Job: push a clamp latch's spring down by 3 mm at the end of its drive's turn, and keep it there if the air fails. 400 a year; clean room, greased.

Datum: the latch's axis and the underside of the plate above; up is positive, mm. The plate is 16 thick, with a 28 bore and M4 threads on a 46 circle, at 0, 120 and 240°. The latch's 10 mm shank runs in a bush 12 outside, 10 long. Its head can sink to +14.

Two rollers, 11 across and 5 wide, run from 12 to 17 off the axis and press upward with 161 N together. They start at 90 and 270°, tops at -6, and turn 150° anticlockwise: level to 94°, 3 down by 142°, then level.

The latch must stop after 90°. Its 3 mm cross pin, at -2 and 0°, stands out to 11 and meets two 3 mm posts, 16 long. The rollers' carrier and the cup that drives it, both 22 across, reach up to -7.

The rollers touch along 5 mm lines with 81 N each. That gives a contact pressure of about 320 MPa, which calls for a hard track, so the ring is 17-4PH bar that is sold aged. It is turned; then the cam is ball milled and the holes are drilled in one set-up, which ties ramp, posts and screws to one angle.

A 28 mm spigot centres it in the plate and ends at +14, where the sunk head rests. The flange is 54 mm wide and 5 thick. The 36 mm barrel reaches down to -9.

Two hollows, 3 mm deep, hold the rollers while the latch turns. Each ramp falls over 48°, about 14° steep at mid-track, and is relieved so that it bears on the roller's whole width. The level land beyond it, 146 to 154° across the roller's whole width, holds the load without torque.

A 23 mm bore clears the cross pin, the carrier and the cup by 0.5. The post seats are in its floor.

The model, in CadQuery:

```python
"""Cam ring."""

import math
import cadquery as cq


def pair(half, middle=0):
    return (middle - half, middle + half)


def ring(diameter, angles):
    return [(diameter / 2 * math.cos(math.radians(a)), diameter / 2 * math.sin(math.radians(a))) for a in angles]


CLEAR = {2: 2.4, 3: 3.4, 4: 4.5, 5: 5.5, 6: 6.6, 8: 9}
PIN_GRIP = 0.02
SLIP, LEAD_IN = 0.02, 0.5  # play of a locating fit; chamfer at the mouth of a seat
POD_BASE_Z = (2, 10)  # over the plate's top: the underside of the pod that is clamped, and the ledge that the latch takes
DOCK_T = 16
CLAMP_TURN = 90
CLAMP_PULL = 3
CLAMP_GAP = 1.5
LATCH_HEAD = (26, 11, 4)
LATCH_HEAD_Z = POD_BASE_Z[1] + CLAMP_GAP
CLAMP_SINK = LATCH_HEAD_Z + LATCH_HEAD[2] - POD_BASE_Z[0]  # a pod that comes down askew can push the head down so far, with 7 N at most
CLAMP_PILOT = LATCH_HEAD[0] + 2  # passes the head, so that the clamp is built on the bench
CAM_FLANGE, CAM_FLANGE_T, CAM_D, CAM_BORE, CAM_BORE_L, CAM_H = 54, 5, 36, 23, 12, 9
CAM_RAMP, CAM_BACK = (94, 142), (-12, -26)  # the rollers' turns at the foot and the top of a ramp, and of the steep back of the lobe behind it
CAM_TOP = DOCK_T + LATCH_HEAD_Z - CLAMP_SINK
CAM_SCREWS = ring(46, (0, 120, 240))
BUSH_D = 12
CAM_BEARING = (5, 6.9, 11, 5)
CROSS_PIN_D = 3
CAM_POST_CIRCLE, CAM_POST_IN, CAM_POST_SPARE = 18, 7, 3  # the open latch stands so many degrees off its post
CAM_POST_ASIDE = math.degrees(math.asin(2 * CROSS_PIN_D / CAM_POST_CIRCLE))
CAM_POSTS = ring(CAM_POST_CIRCLE, (-CAM_POST_ASIDE - CAM_POST_SPARE, CLAMP_TURN + CAM_POST_ASIDE))


def disc(d, zs):
    return cq.Workplane("XY", origin=(0, 0, zs[0])).circle(d / 2).extrude(zs[1] - zs[0])


def ramp_relief(radius):
    """A ramp is steeper toward the axis: cut back by this, it bears on the whole width of a roller."""
    slope = CLAMP_PULL / (radius * math.radians(CAM_RAMP[1] - CAM_RAMP[0]))
    return CAM_BEARING[2] / 2 * (math.hypot(1, slope) - 1)


floor, under = CLAMP_PULL - CAM_H, -CAM_H - CLAMP_PULL
inside, outside = CAM_BORE / 2 - 1, CAM_D / 2 + 1


def plain():
    return cq.Workplane("XZ").polyline([(inside, under), (outside, under), (outside, floor), (inside, floor)]).close()


def relieved():
    track = [(radius, floor + ramp_relief(radius)) for radius in (inside, (inside + outside) / 2, outside)]
    return (
        cq.Workplane("XZ")
        .moveTo(*track[0])
        .threePointArc(track[1], track[2])
        .lineTo(outside, under)
        .lineTo(inside, under)
        .close()
    )


def flank(section, foot, top):
    """The section, swept down a helix from the foot of a flank to past its top."""
    helix = cq.Wire.makeHelix(CLAMP_PULL * 360 / abs(top - foot), CLAMP_PULL + LEAD_IN, outside, lefthand=top > foot)
    path = cq.Workplane(obj=helix).rotate((0, 0, 0), (1, 0, 0), 180).translate((0, 0, floor))
    return section.sweep(path, isFrenet=True).rotate((0, 0, 0), (0, 0, 1), foot)


level = plain().revolve(CAM_RAMP[0] - CAM_BACK[0], (0, 0, 0), (0, 1, 0)).rotate((0, 0, 0), (0, 0, 1), CAM_BACK[0])
hollow = (level, flank(plain(), *CAM_BACK), flank(relieved(), *CAM_RAMP))

cam = cq.Workplane("XY").circle(CAM_D / 2).circle(CAM_BORE / 2).extrude(-CAM_H)
for roller in pair(90):  # two hollows, each with a level floor and a helical flank to either side
    for tool in hollow:
        cam = cam.cut(tool.rotate((0, 0, 0), (0, 0, 1), roller))

cam = (
    cam.union(disc(CAM_D, (floor, 0)))
    .union(disc(CAM_FLANGE, (-CAM_FLANGE_T, 0)))
    .union(disc(CLAMP_PILOT - 2 * SLIP, (0, CAM_TOP)))
    .cut(disc(CAM_BORE, (-CAM_H, CAM_BORE_L - CAM_H)))
    .cut(disc(BUSH_D, (-CAM_H, CAM_TOP)))
    .faces(">Z")
    .edges()
    .chamfer(LEAD_IN)
)

for d, depth in ((CROSS_PIN_D - PIN_GRIP, CAM_POST_IN + 0.5), (CROSS_PIN_D - 0.2, CAM_POST_IN + 1.5)):  # reamed and drilled; the posts' own chamfers lead them in
    posts = cq.Workplane("XY", origin=(0, 0, CAM_BORE_L - CAM_H)).pushPoints(CAM_POSTS).circle(d / 2).extrude(depth)
    cam = cam.cut(posts)

screws = cq.Workplane("XY").pushPoints(CAM_SCREWS).circle(CLEAR[4] / 2).extrude(-CAM_FLANGE_T)
result = cam.cut(screws)
```
